A servo motor turns a robot's waist through a small gear on its shaft. Measured from the motor's flange face, the shaft is 16 mm across and 35 mm long, with a 5 mm key from 10 to 32 mm, and steps up to 20 mm at 8 mm. The mating wheel has 105 teeth of module 1.5, thinned by 0.08 mm each, lies 94.5 mm away and occupies 22 to 36 mm from the flange. The surrounding bore is 42 mm across and reaches 39 mm deep. Peak torque is 7.1 N m in both directions at up to 4,600 rpm, in grease, and the gear must not creep along the shaft. The yearly need is 400.

The centre distance leaves 21 teeth for this gear. It is 34.5 mm over the tips, so it passes into the 42 mm bore. The toothed part is 15 mm wide and overlaps the 14 mm wheel by 0.5 mm at each side, so a small error in height costs no contact.

Towards the motor a plain hub brings the length to 28 mm and stops 0.5 mm short of the shaft's step. The hub is 27 mm across, just under the 27.75 mm root circle, so the hob can run out over it. An M3 set screw through the hub bears on the key and stops the gear from creeping. About 3.2 mm of metal remains over the keyway there.

Every tooth here meshes five times as often as one on the wheel. I therefore use 16MnCr5 with case-hardened teeth over a tough core. The bore is ground after hardening, so the teeth run true.

The part in CadQuery (millimetres):

```python
"""Waist pinion. z = 0 is its end away from the motor, 36.5 mm from the motor's flange face, and +z points to the motor."""

import math
import cadquery as cq

LEAD_IN = 0.5
TAP_DIAMETER = 3
WAIST_MOTOR_SHAFT, WAIST_MOTOR_KEY = 16, 5
WAIST_MODULE = 1.5
WAIST_PINION_TEETH = 21
WAIST_THINNING = 0.08  # off each tooth; the backlash of 0.16 lasts until plays and run-out close the centres by 0.22
PINION_FACE, PINION_HUB_D, PINION_LENGTH, KEYWAY_DEPTH = 15, 27, 28, 2.3


def polar(radius, angle):
    return radius * math.cos(math.radians(angle)), radius * math.sin(math.radians(angle))


def tooth_angle(module, teeth, thinning, radius):
    """Half the angle that an involute tooth of 20 degrees takes at a radius."""
    pressure, pitch = math.radians(20), module * teeth / 2
    at = math.acos(min(pitch * math.cos(pressure) / radius, 1))
    return (math.pi / 2 - thinning / module) / teeth + math.tan(pressure) - pressure - math.tan(at) + at


def toothed(flank, teeth):
    """A wheel's outline from one flank, given as (radius, half angle) from root to tip; a tooth stands on +x."""
    step = 360 / teeth
    root, tip = flank[0][0], flank[-1][0]
    outline = cq.Workplane("XY").moveTo(*polar(root, -math.degrees(flank[0][1])))
    for k in range(teeth):
        rise, fall = [[polar(r, k * step + side * math.degrees(a)) for r, a in flank] for side in (-1, 1)]
        after = polar(root, (k + 1) * step - math.degrees(flank[0][1]))
        outline = (
            outline.spline(rise[1:], includeCurrent=True)
            .threePointArc(polar(tip, k * step), fall[-1])
            .spline(fall[-2::-1], includeCurrent=True)
            .threePointArc(polar(root, (k + 0.5) * step), after)
        )
    return outline.close()


def spur(module, teeth, thinning):
    tip = module * (teeth + 2) / 2
    radii = [tip - 2.25 * module * (1 - k / 5) for k in range(6)]
    return toothed([(r, tooth_angle(module, teeth, thinning, r)) for r in radii], teeth)


pinion = spur(WAIST_MODULE, WAIST_PINION_TEETH, WAIST_THINNING).extrude(PINION_FACE)

hub = (
    cq.Workplane("XY", origin=(0, 0, PINION_FACE))
    .circle(PINION_HUB_D / 2)
    .extrude(PINION_LENGTH - PINION_FACE)
)
pinion = (
    pinion.union(hub)
    .cut(cq.Workplane("XY").circle(WAIST_MOTOR_SHAFT / 2).extrude(PINION_LENGTH))
    .faces(">Z")
    .edges()
    .chamfer(LEAD_IN)
)

# keyway to DIN 6885
keyway = cq.Workplane("XY").box(
    WAIST_MOTOR_SHAFT / 2 + KEYWAY_DEPTH, WAIST_MOTOR_KEY, PINION_LENGTH, centered=(False, True, False)
)
screw_hole = (
    cq.Workplane("YZ", origin=(0, 0, PINION_LENGTH - 6))
    .circle(TAP_DIAMETER / 2)
    .extrude(PINION_HUB_D)
)

result = pinion.cut(keyway).cut(screw_hole)
```
